Between a robot's roll reducer and its forearm sits a hollow link that turns with the forearm. Datum: the reducer's output face, on the roll axis; x forward, in mm.

- Output: 12 M3 threads on 40; two 3 mm dowels at radius 23.5, at 15° and 165°. It stands only 1 mm proud of its fixed housing.
- Fixed parts to clear: body 64 across back to x -13, flange 84 across to x -20, then a 106 mm collar face. Twelve M3 screw heads stand on the flange, on 74, and reach forward to x -10.
- Zeroing: the fixed collar's face has a radial slot for a 5 mm key, 6 deep and open outward from radius 46, on the side opposite the forearm's dowel. The link needs the same slot facing it.
- Forearm: joint plane at x 83, in a pocket 107 x 84 and 11 deep; bore 70, sealed by a 67 x 1.5 O-ring; four M5 threads on 90 x 68; a 4 mm dowel at 44 to the side. It must come off from outside.
- A 30 mm bush for the wires' tube is pressed in at the output, and wires fan out in front.
- Loads: 34 N m twist, 125 N m bending.
- 1,000 a year.

The shape is a stepped tube with a floor at one end and a flange at the other. Turned from bar it would be mostly chips, so I sand-cast it in A356 with one core and machine it from both ends.

A collar of 106 mm reaches back over the reducer and stops 1 mm short of the fixed face, which hides the joint. It then steps down to 88 mm. The floor is 6 mm thick, with twelve holes for M3. They grip 12 × 1,830 N × 0.15 × 0.02 m = 66 N m against 34.

One millimetre of output is too little for a pilot, so the dowels centre the neck. The first has a reamed hole, the second a slot, so their distance may stray.

At the front a 104 x 82 mm flange, 6 mm thick, lies sunk in the forearm's pocket, with its screws put in from behind. Here a spigot of 69.96 mm does the centring, 3 mm high so that it presses on the O-ring, and the dowel only clocks. A 56 mm bore leaves the wires room to spread.

CAD program (build123d, mm):

```python
"""Forearm neck. The roll axis is x, and the reducer's output face, the brief's x 0, lies here at x 122."""

import math
from collections import namedtuple
from functools import cache
from build123d import *

Holes = namedtuple("Holes", "face points d depth kind", defaults=["drill"])  # kind: drill, tap, ream, or a dowel's slot, which points at the face's origin
Bore = namedtuple("Bore", "face d depth lead", defaults=[0])  # lead: the chamfer at its mouth
Flat = namedtuple("Flat", "face w h r rise", defaults=[0, 9])  # a milled face; all up to rise above it is cut away
Notch = namedtuple("Notch", "face angle inner outer depth")  # a radial key slot; at zero a 5 mm key slides into the slots of both links
PITCH = {3: 0.5, 4: 0.7, 5: 0.8, 6: 1, 8: 1.25, 12: 1.75}
CLEAR = {3: 3.4, 4: 4.5, 5: 5.5, 6: 6.6, 8: 9, 12: 13.5}
RUN_OUT = 2.5  # pitches of drilled hole under a thread
DOWN = (Align.CENTER, Align.CENTER, Align.MAX)


def front(x, y=0, z=0):
    return Plane((x, y, z), (0, 1, 0), (1, 0, 0))


def back(x, y=0, z=0):
    return Plane((x, y, z), (0, -1, 0), (-1, 0, 0))


def polar(r, angle, centre=(0, 0)):
    return centre[0] + r * math.cos(math.radians(angle)), centre[1] + r * math.sin(math.radians(angle))


def ring(pcd, count, start=0):
    return [polar(pcd / 2, start + 360 * k / count) for k in range(count)]


def corners(w, h, x=0, y=0):
    return [(x + a * w / 2, y + b * h / 2) for a, b in ((1, 1), (-1, 1), (-1, -1), (1, -1))]


def mirrored(points):
    """The same places, seen from the other side of a wall."""
    return [(-x, y) for x, y in points]


FIT = 0.04  # off every pilot and spigot
ZERO_KEY = 5  # the slots by which each axis is zeroed
GROOVE_H = 1.15
J4_FLANGE = 84
J4_BODY = 64
J4_OUT_Z = 20
J4_OUT_POINTS = ring(40, 12)
J4_DOWEL_POINTS = [polar(23.5, 15), polar(23.5, 165)]  # not opposite each other, so the neck goes on one way only
DOWEL_GRIP = 0.02  # off the hole that holds an m6 dowel
SLOT_PLAY, SLOT_TRAVEL = 0.04, 1  # a pilot or a first dowel centres each link; the dowel that clocks it lies in a slot, so their distance may stray
COLLAR_R, J4_X = 53, 102
COLLAR_X = J4_X + 1
COLLAR_END = 145
NECK_R = 44
BOX_X = 194
WEB_X, WEB_T, WEB_CAST = J4_X + J4_OUT_Z, 6, 8.5
COLLAR_BORES = [Bore(back(COLLAR_X), J4_FLANGE + 4, 11, 0.5), Bore(back(COLLAR_X + 11), J4_BODY + 4, 8), Bore(back(WEB_X), 30, WEB_CAST)]
WEB_SPOT = Bore(front(WEB_X + WEB_CAST), 52, WEB_CAST - WEB_T)
WEB_HOLES = Holes(back(WEB_X), J4_OUT_POINTS, CLEAR[3], WEB_T)
WEB_DOWELS = Holes(WEB_HOLES.face, J4_DOWEL_POINTS, 3, WEB_T, "ream")  # they centre the neck, as the reducer's output stands too little proud for a pilot
WEB_DOWEL_HOLE = WEB_DOWELS._replace(face=Plane(WEB_DOWELS.face * Pos(J4_DOWEL_POINTS[0])), points=[(0, 0)])
WEB_DOWEL_SLOT = WEB_DOWEL_HOLE._replace(points=[(-math.dist(*J4_DOWEL_POINTS), 0)], kind="slot")
NECK_ZERO = Notch(back(COLLAR_X), 180, COLLAR_R - 7, COLLAR_R + 6, 6)
JOINT_X = 205
NECK_FLANGE = (104, 82, 7)
NECK_FLANGE_T = 6
NECK_BORE = 56
NECK_SPIGOT_H = 3
NECK_POCKET = Flat(back(JOINT_X), NECK_FLANGE[0] + 3, NECK_FLANGE[1] + 2, 8.5, 14)
NECK_SEAT = Bore(NECK_POCKET.face, 70, NECK_SPIGOT_H + GROOVE_H, 0.5)
NECK_TAPS = Holes(NECK_POCKET.face, corners(90, 68), 5, 10.5, "tap")
NECK_HOLES = Holes(front(JOINT_X), NECK_TAPS.points, CLEAR[5], NECK_FLANGE_T)
NECK_PIN = Holes(NECK_POCKET.face, [(44, 0)], 4 - DOWEL_GRIP, 5, "ream")
NECK_DOWEL = Holes(NECK_HOLES.face, mirrored(NECK_PIN.points), 4, NECK_FLANGE_T, "slot")


def dowel_slot(holes):
    (x, y), = holes.points
    with BuildSketch(holes.face) as sketch:
        with Locations((x, y)):
            SlotCenterToCenter(SLOT_TRAVEL, holes.d + SLOT_PLAY, math.degrees(math.atan2(y, x)))
    return sketch.sketch


def drill(*patterns):
    for holes in patterns:
        if holes.kind == "slot":
            extrude(dowel_slot(holes), -holes.depth, dir=holes.face.z_dir, mode=Mode.SUBTRACT)
            continue
        with Locations(holes.face), Locations(*holes.points):
            Cylinder(holes.d / 2, holes.depth, align=DOWN, mode=Mode.SUBTRACT)
            if holes.kind == "tap":
                Cylinder((holes.d - PITCH[holes.d]) / 2, holes.depth + RUN_OUT * PITCH[holes.d], align=DOWN, mode=Mode.SUBTRACT)
            if holes.kind == "ream":
                Cylinder(holes.d / 2 - 0.1, holes.depth + 1, align=DOWN, mode=Mode.SUBTRACT)


def bore(*seats):
    for seat in seats:
        with Locations(seat.face):
            Cylinder(seat.d / 2, seat.depth, align=DOWN, mode=Mode.SUBTRACT)
            if seat.lead:
                Cone(seat.d / 2, seat.d / 2 + seat.lead, seat.lead, align=DOWN, mode=Mode.SUBTRACT)


def panel(face, w, h, r=0):
    with BuildSketch(face) as sketch:
        RectangleRounded(w, h, r) if r else Rectangle(w, h)
    return sketch.sketch


def disc(face, d):
    with BuildSketch(face) as sketch:
        Circle(d / 2)
    return sketch.sketch


def outline(points, face=Plane.XZ):
    """A polygon; a third number rounds that corner."""
    with BuildSketch(face) as sketch:
        with BuildLine():
            Polyline(*[p[:2] for p in points], close=True)
        make_face()
        for x, y, r in [p for p in points if len(p) == 3]:
            fillet(sketch.vertices().sort_by_distance((x, y))[0], r)
    return sketch.sketch


def notch(*notches):
    for slot in notches:
        with BuildSketch(slot.face) as sketch:
            with PolarLocations((slot.inner + slot.outer) / 2, 1, slot.angle):
                SlotOverall(slot.outer - slot.inner, ZERO_KEY)
        extrude(sketch.sketch, -slot.depth, dir=slot.face.z_dir, mode=Mode.SUBTRACT)


@cache
def neck_skin():
    with BuildPart() as skin:
        revolve(outline([(COLLAR_X, 0), (COLLAR_X, COLLAR_R), (COLLAR_END, COLLAR_R, 8), (COLLAR_END + 10, NECK_R, 8), (BOX_X - 2, NECK_R), (BOX_X - 1.5, NECK_R - 4),
                         (JOINT_X, NECK_R - 4), (JOINT_X, 0)], Plane.XY), Axis.X)
        extrude(panel(NECK_HOLES.face, *NECK_FLANGE), -NECK_FLANGE_T)
    return skin.part


@cache
def neck_room():
    with BuildPart() as room:
        revolve(outline([(COLLAR_X - 10, 0), (COLLAR_X - 10, 41), (COLLAR_X + 8, 41), (COLLAR_X + 8, 31), (WEB_X - 3, 31), (WEB_X - 3, 12.5), (WEB_X + WEB_CAST, 12.5),
                         (WEB_X + WEB_CAST, COLLAR_R - 8, 4), (COLLAR_END - 3, COLLAR_R - 8, 4), (COLLAR_END + 7, NECK_R - 8, 8), (BOX_X - 22, NECK_R - 8, 8),
                         (BOX_X - 6, NECK_BORE / 2, 8), (JOINT_X + 12, NECK_BORE / 2), (JOINT_X + 12, 0)], Plane.XY), Axis.X)
    return room.part


with BuildPart() as neck:
    add(neck_skin())
    extrude(disc(NECK_HOLES.face, NECK_SEAT.d - FIT), NECK_SPIGOT_H)
    add(neck_room(), mode=Mode.SUBTRACT)
    bore(*COLLAR_BORES, WEB_SPOT)
    drill(WEB_HOLES, WEB_DOWEL_HOLE, WEB_DOWEL_SLOT, NECK_HOLES, NECK_DOWEL)
    notch(NECK_ZERO)

result = neck.part
```
